Inside a ratchet wrench, a small sprung follower presses the pawl to one side or the other and makes the reversing lever snap over. All distances run from the lever's axis, along the follower's own line.

- Guide: a Ø2.5 cross hole in the lever's Ø4.88 stem, with a flat floor 1.7 behind the axis.
- Pawl: a notch with flanks 120° apart and a 3 mm radius between them. The follower slides across it at each reversal. At rest the contact suits a nose of 1.2 radius, centred 2.65 in front of the axis.
- Assembly: pressed right in, it must pass through a Ø5 bore with the stem.
- Spring: Ø1.68, 5.1 long free, 2.52 when solid, 3.17 N/mm. It stands on the hole's floor and needs guiding. About 2.4 N is wanted at rest.
- Side load: only friction and the spring's few newtons; no drive torque.
- Oiled, 8,000 a year.

There is no room for a spring behind a solid pin, so this is a thimble with the spring inside. A 1.75 mm hole runs up to the centre of the nose and guides the 1.68 mm spring. The spring is then 1.7 + 2.65 = 4.35 mm long at rest, which gives 0.75 × 3.17 = 2.4 N. With the thimble bottomed it is 2.95 mm long, still short of solid.

Overall length is 4.15 mm. Pressed to the floor, the tip lies 4.15 − 1.7 = 2.45 mm in front of the axis, inside the 2.5 mm radius of the bore. At rest the stem still guides 2.4 mm of the body all round, enough to keep it from tilting much.

The outside is 2.4 mm, 0.1 mm under its hole, and the nose is a full half ball that slides over the notch. The wall is 0.32 mm, ample for a few newtons. It is turned and drilled from 42CrMo4 wire, hardened against wear and tumbled smooth.

The part in CadQuery (millimetres):

```python
"""Plunger. A thimble along z that holds its spring, with the centre of its nose at the origin."""

import math

import cadquery as cq

PLUNGER_D = 2.4
PLUNGER_L = 4.15
PLUNGER_BORE = 1.75

r = PLUNGER_D / 2
plunger = (
    cq.Workplane("XZ")
    .moveTo(0, r)
    .lineTo(0, 0)
    .lineTo(PLUNGER_BORE / 2, 0)
    .lineTo(PLUNGER_BORE / 2, r - PLUNGER_L)
    .lineTo(r, r - PLUNGER_L)
    .lineTo(r, 0)
    .threePointArc((r * math.sqrt(0.5), r * math.sqrt(0.5)), (0, r))
    .close()
    .revolve(360, (0, 0, 0), (0, 1, 0))
)

result = plunger
```
